- Pads the wearer's lower back inside and above a waist belt.
- Datum: the middle of the belt's clamp plate, on the belt stiffener's flat front.
- Clamp plate: 84 x 34 mm, 2 thick, with screw heads 2.75 high. The wearer mustn't feel them.
- The belt's own side pads start 61.3 mm to each side and reach 28 mm up. The belt's top edge is 30 mm up.
- A cloth pad is glued over the front. From about 42 mm up it leans forward by some 32 degrees.
- It carries contact pressure only. Sweat.
- 100 a year.

The clamp plate and its screw heads stand 4.75 mm proud, so I use foam 8 mm thick with a window round them. The window is 86 x 36 mm, 1 mm clear all round. The heads end up 3.25 mm below the surface.

Inside the belt the foam is 122 mm wide, which fits between the side pads with about 0.3 mm to spare at each edge. Above the belt there is nothing beside it, so it widens to 150 mm and spreads the contact.

It stands about 170 mm high, and bends forward where the back does. The foam is flexible, so it's cut flat and takes the bend over a form when it's glued. That avoids a shaped mould. It's bought already faced with mesh.

The model, in OpenSCAD:

```openscad
// Lumbar foam. X points forward, to the wearer, Y to the wearer's left and Z up; the brief's datum lies at (47, 0, 330).

$fn = 96;

RIGHT = -1;
LEFT = 1;
SIDES = [RIGHT, LEFT];
CROSS_TOP = 347;
FOAM_T = 8;
BELT_T = 2;
STIFFENER_T = 1.5;
BELT_X = 44.5;  // the middle of the belt at the back
BELT_PLATE = [-42, 42, 313, CROSS_TOP];

BELT_INSIDE = BELT_X + BELT_T / 2 + STIFFENER_T;
LUMBAR_X = BELT_INSIDE + FOAM_T + BELT_T / 2;
LUMBAR = [[LUMBAR_X, 270], [LUMBAR_X, 372], [93, 430]];  // x and z
LUMBAR_R = 40;
FOAM_W = 150;
FOAM_LIFT = -(BELT_T + FOAM_T) / 2;
FOAM_SHARES = [-0.04, 1.06];
ARC_STEPS = 24;

// The upper flat leans forward from the vertical.
LEAN = atan2(LUMBAR[2][0] - LUMBAR[1][0], LUMBAR[2][1] - LUMBAR[1][1]);

function normal(angle) = [cos(angle), -sin(angle)];

function between(a, b, share) = a + (b - a) * share;

// The points of a strip that lies on the lumbar sheet, lift from its middle.
function layer(lift) = [
    LUMBAR[0] + normal(0) * lift,
    LUMBAR[1] + (normal(0) + normal(LEAN)) * lift / (1 + normal(0) * normal(LEAN)),
    LUMBAR[2] + normal(LEAN) * lift
];

// One face of the foam, lift from the foam's middle, from the bottom up.
function rim(lift) =
    let (
        points = layer(FOAM_LIFT),
        centre = layer(LUMBAR_R)[1],
        radius = LUMBAR_R - FOAM_LIFT - lift
    ) [
        between(points[0], points[1], FOAM_SHARES[0]) + normal(0) * lift,
        for (k = [0:ARC_STEPS]) centre - normal(LEAN * k / ARC_STEPS) * radius,
        between(points[1], points[2], FOAM_SHARES[1]) + normal(LEAN) * lift
    ];

function reversed(list) = [for (k = [len(list) - 1:-1:0]) list[k]];

module patch(x0, x1, y0, y1) {
    translate([min(x0, x1), min(y0, y1)])
        square([abs(x1 - x0), abs(y1 - y0)]);
}

// Extrudes a sketch in y and z from x0 to x1.
module slab_along_x(x0, x1) {
    translate([x0, 0, 0])
        rotate([90, 0, 90])
            linear_extrude(height = x1 - x0)
                children();
}

module folded() {
    rotate([90, 0, 0])
        linear_extrude(height = FOAM_W, center = true)
            polygon(concat(rim(FOAM_T / 2), reversed(rim(-FOAM_T / 2))));
}

// Narrower where it lies inside the belt.
module lumbar() {
    difference() {
        folded();
        for (side = SIDES)
            slab_along_x(40, 80)
                patch(side * (FOAM_W / 2 - 14), side * 90, 230, 360);
    }
}

module lumbar_foam() {
    difference() {
        lumbar();
        slab_along_x(40, 80)
            offset(r = 7) offset(delta = -7)
                patch(BELT_PLATE[0] - 1, BELT_PLATE[1] + 1, BELT_PLATE[2] - 1, BELT_PLATE[3] + 1);
    }
}

lumbar_foam();
```
